Job: take the drive off a small motor's shaft into the first gear of a robot's gearbox. Heights are along the shaft from the gearbox's inner face.

The shaft is 1.5 mm thick, knurled, and ends at 10.7. The motor's boss ends at 4.6 and the gearbox ceiling is at 12.5. The gear to be driven has 20 teeth of module 0.4 at a 20 degree pressure angle, shifted inward by 0.3 module. It lies 5.8 mm from the shaft and occupies 9.5 to 10.6. Below 9.2 there is free room to a radius of 4 mm. The motor is put in last, with this part already on its shaft, through the 5.12 mm hole in the gearbox that takes its boss.

It turns at 18,000 rpm and must pass about 2.5 mN m at stall without slipping on the shaft. Grease is present. No glue is allowed, and 40,000 are needed each year.

The centre distance leaves nine teeth: 2 × 5.8/0.4 - 20 = 9. So few teeth have weak roots, so I shift them outward by 0.3 module to match the gear. At 2.5 mN m the tooth force is only about 1.4 N, and moulded acetal carries that and runs quietly.

Grip on the shaft is the harder part. Under the tooth roots only 0.68 mm of wall is left round the bore. I therefore add a hub of 4.4 mm diameter below the teeth, from 6.2 to 9.0, with about 1.5 mm of wall. The hole for the motor's boss allows little more: the teeth measure 4.64 mm over their tips and pass it with 0.24 mm to spare all round. The bore is 1.48 mm, a light press of 0.02 mm on the knurl, with a chamfer to start it.

The teeth run from 9.0 to 11.6, past both faces of the gear. The bore stops at 10.8, and the closed end takes the gate in its middle, so that no weld line crosses the pressed wall.

The part in CadQuery (millimetres):

```python
"""Motor pinion."""

import math
import cadquery as cq

DRAFT = 1.0
SIDES = (1, -1)
MOTOR_SHAFT_D = 1.5
LEAD_IN = 0.3
PINION_PRESS = 0.02
BACKLASH = 0.08  # the teeth are greased
STAGES = [(9, 20), (9, 26), (10, 30), (13, 27), (10, 30)]  # pinion and wheel from motor to output, 120:1
MODULES = (0.4, 0.5, 0.5, 0.5, 0.5)
SHIFTS = (0.3, 0.3, 0.3, 0.15, 0.3)  # outward on the pinion, inward on its wheel
PINION_HUB_D, PINION_HUB_Z, MOTOR_PINION_Z, MOTOR_SHAFT_END = 4.4, 6.2, (9.0, 11.6), 10.7
END_PLAY = 0.1  # between the shaft's end and the bottom of the bore


def polar(r, degrees):
    return r * math.cos(math.radians(degrees)), r * math.sin(math.radians(degrees))


def tip_radius(stage, member):
    """Of the pinion (0) or the wheel (1) of a stage."""
    return MODULES[stage] * (STAGES[stage][member] / 2 + 1 + SIDES[member] * SHIFTS[stage])


def root_radius(stage, member):
    return tip_radius(stage, member) - 2.25 * MODULES[stage]


def lead_in(diameter, place, z, way, size=LEAD_IN):
    """The chamfer at the mouth of a bore that runs from height z up (1) or down (-1)."""
    return cq.Solid.makeCone(
        diameter / 2 + size, diameter / 2 - size, 2 * size, cq.Vector(*place, z), cq.Vector(0, 0, way)
    )


def gear_outline(stage, member, z):
    """Involute teeth at 20 degrees with round roots, the first one on the x axis."""
    teeth, module, shift = STAGES[stage][member], MODULES[stage], SIDES[member] * SHIFTS[stage]
    pressure, pitch = math.radians(20), module * teeth / 2
    base, tip, root = pitch * math.cos(pressure), tip_radius(stage, member), root_radius(stage, member)
    thickness = module * (math.pi / 2 + 2 * shift * math.tan(pressure)) - BACKLASH / 2

    def half_angle(r):
        roll = math.acos(min(base / r, 1))
        return math.degrees(thickness / (2 * pitch) + math.tan(pressure) - pressure - math.tan(roll) + roll)

    radii = (base, (base + tip) / 2, tip)
    step = 360 / teeth
    outline = cq.Workplane("XY", origin=(0, 0, z)).moveTo(*polar(base, -half_angle(base)))
    for k in range(teeth):
        middle = k * step
        rise, fall = ([polar(r, middle + way * half_angle(r)) for r in radii] for way in (-1, 1))
        outline = (
            outline.threePointArc(rise[1], rise[2])
            .lineTo(*fall[2])
            .threePointArc(fall[1], fall[0])
            .threePointArc(polar(root, middle + step / 2), polar(base, middle + step - half_angle(base)))
        )
    return outline.close()


def make_motor_pinion():
    """A long, thick hub carries the light press on the motor's knurl; the closed end takes the gate, so no weld line crosses it."""
    hub_length = MOTOR_PINION_Z[0] - PINION_HUB_Z
    hub = cq.Solid.makeCone(
        PINION_HUB_D / 2 - hub_length * math.tan(math.radians(DRAFT)),
        PINION_HUB_D / 2,
        hub_length,
        cq.Vector(0, 0, PINION_HUB_Z),
        cq.Vector(0, 0, 1),
    )
    bore = cq.Workplane("XY").circle((MOTOR_SHAFT_D - PINION_PRESS) / 2).extrude(MOTOR_SHAFT_END + END_PLAY)
    return (
        gear_outline(0, 0, MOTOR_PINION_Z[0])
        .extrude(MOTOR_PINION_Z[1] - MOTOR_PINION_Z[0])
        .union(cq.Workplane(obj=hub))
        .cut(bore)
        .cut(cq.Workplane(obj=lead_in(MOTOR_SHAFT_D, (0, 0), PINION_HUB_Z, 1)))
    )


result = make_motor_pinion()
```
